A small motor in a prosthetic knee hangs behind the base plate and drives a belt below; this part connects the two. Datum: the ball screw's axis; the base plate's underside, level with the motor's face.

- Motor axis 42.8 mm behind the datum. Diameter 30 mm, pilot 14 mm, four M3 threads on a 22 mm circle.
- Its pulley, 13.3 mm over the flanges, is fitted first. The pulley's hub, 13 mm, reaches up to 2 mm below the datum and the flange to 7 mm below.
- The base plate ends 24 mm behind the axis. Its two slots for M4 screws are at 16.5 mm either side, 19.5 mm behind, with 1.5 mm of travel in all.
- Below the base plate, a bearing retainer ends 14 mm behind the axis; the tray round it is 44 mm wide and 8 mm deep.
- Belt pull about 160 N, 13 mm below the datum.
- 100 a year.

The load is small: 160 N × 13 mm = 2.1 N·m. On a section 30 mm wide and 4 mm thick that is 26 MPa, so stiffness and room decide. At 4 mm the plate leaves 3 mm above the pulley's flange for the heads of the motor screws. 7075-T6 also leads the motor's heat into the base plate.

The bore is 14.06 mm. It centres the motor's pilot, lets the plate slip over the fitted pulley, and leaves the hub room to turn inside it.

The front is 42 mm wide and begins 15 mm behind the axis. That keeps 1 mm to the tray on each side and stays clear of the retainer when the belt is slackened. It gives 9 mm of overlap under the base plate.

The M4 threads are in this plate, so the screws go in from above, and no nut has to be held in the tray. Behind the base plate the outline narrows to the motor's own 30 mm and ends round. It is milled from both sides.

CAD program (build123d, mm):

```python
"""Motor plate.

Origin: on the ball screw's axis, at the plate's underside, 4 mm below the datum. y runs to the rear, z up.
"""

import math
from build123d import *

SHEET_R = 3
MOTOR_D = 30
MOTOR_PILOT_D = 14
MOTOR_PCD = 22
MOTOR_PLATE_T = 4
MOTOR_PLATE_W = 42
MOTOR_PLATE_Y = (15, 26)
MOTOR_SLOT = (16.5, 19.5)
BELT_PITCH = 2
BELT_TEETH = 76
MOTOR_TEETH = 16
SCREW_TEETH = 48
PLAY = 0.03
CLEAR = {3: 3.4, 4: 4.5, 5: 5.5, 6: 6.6}
SIDES = (1, -1)


def cos(degrees):
    return math.cos(math.radians(degrees))


def grid(across, along):
    return [(i * across / 2, j * along / 2) for i, j in ((1, 1), (-1, 1), (-1, -1), (1, -1))]


def pitch_radius(teeth):
    return teeth * BELT_PITCH / (2 * math.pi)


def belt_centres():
    free = (BELT_TEETH - (MOTOR_TEETH + SCREW_TEETH) / 2) * BELT_PITCH
    return (free + math.sqrt(free**2 - 8 * (pitch_radius(SCREW_TEETH) - pitch_radius(MOTOR_TEETH)) ** 2)) / 4


MOTOR_Y = belt_centres()
MOTOR_SLOTS = [(side * MOTOR_SLOT[0], MOTOR_SLOT[1]) for side in SIDES]
MOTOR_HOLES = grid(MOTOR_PCD * cos(45), MOTOR_PCD * cos(45))

front, rear = MOTOR_PLATE_Y
with BuildPart() as plate:
    with BuildSketch() as outline:
        right = [(MOTOR_PLATE_W / 2, front), (MOTOR_PLATE_W / 2, rear), (MOTOR_D / 2, rear + (MOTOR_PLATE_W - MOTOR_D) / 2), (MOTOR_D / 2, MOTOR_Y)]
        Polygon(*right, *[(-x, y) for x, y in right[::-1]], align=None)
        fillet(outline.vertices().filter_by(lambda v: v.Y < MOTOR_Y - 1), SHEET_R)
        with Locations((0, MOTOR_Y)):
            Circle(MOTOR_D / 2)
            Circle(MOTOR_PILOT_D / 2 + PLAY, mode=Mode.SUBTRACT)
            with Locations(*MOTOR_HOLES):
                Circle(CLEAR[3] / 2, mode=Mode.SUBTRACT)
        with Locations(*MOTOR_SLOTS):
            Circle(4 / 2, mode=Mode.SUBTRACT)
    extrude(amount=MOTOR_PLATE_T)

result = plate.part
```
